- Carries paint from a dip tube up into a spray gun's head, and holds the cup's lid to that head. 20,000 a year.
- Datum: underside of the head, z = 0, up positive.
- Head: M10×1 hole, threaded 13.5 mm deep, with a Ø5.2 paint passage above. Sealed with sealant, since pressurised air surrounds the joint.
- Lid: slides on from below. Its neck leaves 14.8 mm between flats over the top 8 mm. Its web, z −34.5 to −39.5, has a Ø10.4 hole; a 2 mm washer and a 5 mm M10×1 nut go under it.
- Dip tube: Ø6 outside, Ø4 bore, top end at z −60. It is clamped at any angle by a standard compression union: 60° cone, M10×1 nut.
- Air pressure pushes lid and head apart with 220 N at proof. Thinners.

Two jobs, paint pipe and tie bolt, fit one hollow brass stud. C360 stands thinners, and 12 mm hexagon bar gives the spanner its flats; across the corners it measures 13.9 mm and clears the neck.

The top is a 12 mm M10×1 stud. At the lower end one M10×1 thread, from z −34 to −68, serves both the lid's nut and the union's, so one die cuts for both.

The lower end is bored 6.1 mm for 8 mm, which guides the tube up to its stop at z −60, and opens in a 60° cone for the union's ring. Until that is clamped, the tube can be turned to any direction. Above it the bore is 5.2 mm, the same as the head's passage.

Between hexagon and lower thread the stud is 8 mm thick. Its section is 29 mm², so 220 N gives under 8 MPa.

The part in CadQuery (millimetres):

```python
"""Connector."""

import math

import cadquery as cq

port_thread = (10, 1)
port_l = 12
connector_af, connector_l, connector_thread_l, connector_waist, paint_d = 12, 68, 34, 8, 5.2
tube_d = 6
tube_grip = 8


def half_section(outline):
    return cq.Workplane("XZ").polyline([(d / 2, z) for d, z in outline]).close()


def hex_head(af, z0, z1):
    """Outline of a hexagon with chamfered corners."""
    return [(af - 0.4, z0), (af * 1.2, z0 + af * 0.08), (af * 1.2, z1 - af * 0.08), (af - 0.4, z1)]


def stud(thread, shoulder, tip):
    """Outline of a male thread with its relief and chamfer."""
    (d, pitch), way = thread, 1 if tip > shoulder else -1
    root, relief = d - 1.4 * pitch, shoulder + way * (2 if pitch >= 1 else 1.5)
    return [(root, shoulder), (root, relief), (d, relief), (d, tip - way * 0.7 * pitch), (root, tip)][::way]


olive_d = 8
waist = (connector_waist, connector_thread_l - connector_l, -8)
connector_outside = [
    *stud(port_thread, waist[1], -connector_l)[:2],
    (port_thread[0], waist[1]),
    waist[:2],
    waist[::2],
    *hex_head(connector_af, waist[2], -2),
    (connector_af - 0.4, 0),
    *stud(port_thread, 0, port_l),
]
connector_inside = [
    (olive_d - 0.4, -connector_l),
    (tube_d + 0.1, 1.3 - connector_l),
    (tube_d + 0.1, tube_grip - connector_l),
    (paint_d, tube_grip - connector_l),
    (paint_d, port_l),
]

hexagon = (
    cq.Workplane("XY")
    .polygon(6, connector_af / math.cos(math.pi / 6))
    .extrude(100, both=True)
)

result = (
    half_section(connector_outside + connector_inside[::-1])
    .revolve(360, (0, 0), (0, 1))
    .intersect(hexagon)
)
```
